Seventeen of these sheets, stacked between 9.7 and 10.7 mm high, form the flexing ring of a shaft coupling; 3,400 are needed a year. From the ring's centre, eight barrels of 28.54 ±0.01 mm stand 45 degrees apart on a 282.75 mm circle, and each clamps the stack between flat seats 44 mm across. In service the barrels are forced out onto a 283 mm circle, of which play takes 0.05 mm. Alternate barrels drive and are driven, in either direction, with 72 kN each on the whole stack. The driven set also moves up to 1.5 mm along the axis and tilts 0.25 degrees; the tilt reverses the bending every turn, without end. A 190 mm hub passes through the middle, and a guard leaves 390 mm outside. The room is damp and nothing is lubricated.

Hard-rolled 301 stainless combines high strength with rust resistance, so it needs no oil.

At 0.6 mm, 17 sheets make 10.2 mm. Over the 64.2 mm between seats, 1.5 mm of travel bends a sheet to 3 × 190,000 × 0.6 × 1.5 / 64.2² = 125 MPa.

Scallops of 65 mm radius leave links 36.5 mm wide. The least metal across a hole is 35.4 mm, 18.6 towards the opening and 16.8 towards the nearest scallop, so the narrowest section runs through the clamped holes, not the free links. Torque changes each link by 39 kN, or 105 MPa over the stack, and 108 MPa across a hole if the clamps' friction carries none of it. The forced stretch keeps the slack links from buckling at nominal fits.

The outside is 350 mm and the opening 217, clear of guard and hub. Holes of 28.56 mm slip over the barrels.

Sheets are laser-cut with stock, then bored and milled as a stack, because a die this large would not pay and sheared edges start cracks. Lobe corners have a 4 mm radius, except one left sharp: the cut starts there, and it shows how to stack the sheets.

The part in CadQuery (millimetres):

```python
"""Lamination."""

import cadquery as cq

BOLTS = 8
FLANGE_CIRCLE = 283  # of the coupling's bolts
PRE_STRETCH = 0.25  # on the diameter, of which the fits' play takes 0.05
BOLT_CIRCLE = FLANGE_CIRCLE - PRE_STRETCH
FIRST_BOLT = 180 / BOLTS  # degrees from the scallop on +x
SHEET = 0.6
OUTER_D = 350
OPENING_D = 217
SCALLOP_R = 65
SCALLOP_CIRCLE = 420  # through the scallops' centres
CORNER_R = 4
HOLE_D = 28.56  # bored H6, a close slip fit on the barrel

scallops = (
    cq.Workplane("XY")
    .polarArray(SCALLOP_CIRCLE / 2, 0, 360, BOLTS)
    .circle(SCALLOP_R)
    .extrude(SHEET)
)
outline = cq.Workplane("XY").circle(OUTER_D / 2).extrude(SHEET).cut(scallops)

# One corner stays sharp: the cut starts and ends there, and the sheets are stacked by it.
corners = outline.edges("|Z").vals()
lowest = min(e.Center().y for e in corners)
index_corner = min(
    (e for e in corners if e.Center().y < lowest + 0.01), key=lambda e: e.Center().x
)
lamination = outline.newObject([e for e in corners if e is not index_corner]).fillet(CORNER_R)

lamination = (
    lamination.faces(">Z")
    .workplane(origin=(0, 0, SHEET))
    .hole(OPENING_D)
    .polarArray(BOLT_CIRCLE / 2, FIRST_BOLT, 360, BOLTS)
    .hole(HOLE_D)
)

result = lamination
```
